A dust hood encloses a saw blade under the table and rises with it. Two flat side walls exist; this part joins their edges from the front, round under the blade, and into a spout.

Positions are from the blade's axis with the blade lowered: along the cut, then up.

- Blade: 380 mm across, 4,500 rpm; keep at least 6 mm clear.
- The side walls' inner faces are 66 mm apart. Their outline follows this part, which is welded to them.
- Blade and hood rise 110 mm. The table's underside is then 68 mm above the axis; close up to it without touching.
- The spout slides in a fixed chute whose inner faces are at +150 and +246 and whose top is at −253. It must stay inside the chute when raised. The dust extraction draws air down through the chute.
- A separate flat wall closes the spout's far side at +244.
- Chips must slide out and not lodge.
- 60 a year.

One strip of 2 mm DC01, 66 mm wide, fits between the side walls and is welded along both edges. It is laser-cut flat and takes four bends, all open enough for a press brake.

Taken on the outside, it starts 61 mm above the axis, which leaves 7 mm under the table when raised. It drops at −200, turns in at 45 degrees, and runs flat at −200 under the blade. Inside, the blade has 8 mm in front and below, and about 17 mm at the slanted corner, where a square one would collect chips. Nothing slides on the 180 mm of flat: there the suction has to carry the chips off, which a trial cut must show.

From +85 the floor falls at about 34 degrees to the spout, which drops at +152, 2 mm inside the chute's wall. The spout ends at −375. Raised by 110 mm it reaches −265, still 12 mm down inside the chute. Lowered, the slope's foot stays 8 mm above the chute's top.

The model, in FreeCAD:

```python
"""Chip hood floor.

x runs across the cut from the blade's plane, y along the cut from the blade's axis, and z up from the ground.
The lowered blade's axis lies at z = 715.
"""

import FreeCAD as App
import Part
from FreeCAD import Vector

X = Vector(1, 0, 0)
SHEET = 2  # covers
BLADE_COVER_X = 60
CHUTE_X = (BLADE_COVER_X - SHEET - 80, BLADE_COVER_X - SHEET)
CHUTE_Y = (148, 248)
CHIP_HOOD_X, SPOUT_Y, CHIP_HOOD_Z = (CHUTE_X[0] + 5, CHUTE_X[1] - 5), (CHUTE_Y[0] + 4, CHUTE_Y[1] - 4), (340, 776)
CHIP_HOOD_RIM = [(-200, CHIP_HOOD_Z[1]), (-200, 620), (-95, 515), (85, 515), (SPOUT_Y[0], 470), (SPOUT_Y[0], CHIP_HOOD_Z[0])]


def folded(span, corners, t):
    """Sheet bent along x. corners (y, z) follow one face, and the metal lies to their left; the inside radii are t."""
    points = [Vector(span[0], y, z) for y, z in corners]
    runs = [(b - a).normalize() for a, b in zip(points, points[1:])]
    lefts = [X.cross(run) for run in runs]
    edges = []
    for depth in (0, t):
        start = points[0] + lefts[0] * depth
        for k in range(len(runs) - 1):
            side = 1 if runs[k].cross(runs[k + 1]).dot(X) > 0 else -1
            reach = 2 * t if side > 0 else -t
            centre = points[k + 1] + (lefts[k] + lefts[k + 1]) * (reach / (1 + lefts[k].dot(lefts[k + 1])))
            arc = [centre + n * (depth - reach) for n in (lefts[k], (lefts[k] + lefts[k + 1]).normalize(), lefts[k + 1])]
            edges.append(Part.makeLine(start, arc[0]))
            edges.append(Part.Arc(*arc).toShape())
            start = arc[2]
        edges.append(Part.makeLine(start, points[-1] + lefts[-1] * depth))
    edges.append(Part.makeLine(points[0], points[0] + lefts[0] * t))
    edges.append(Part.makeLine(points[-1], points[-1] + lefts[-1] * t))
    profile = Part.Face(Part.Wire(Part.sortEdges(edges)[0]))
    return profile.extrude(X * (span[1] - span[0]))


result = folded((CHIP_HOOD_X[0] + SHEET, CHIP_HOOD_X[1] - SHEET), CHIP_HOOD_RIM, SHEET)
Part.show(result)
```
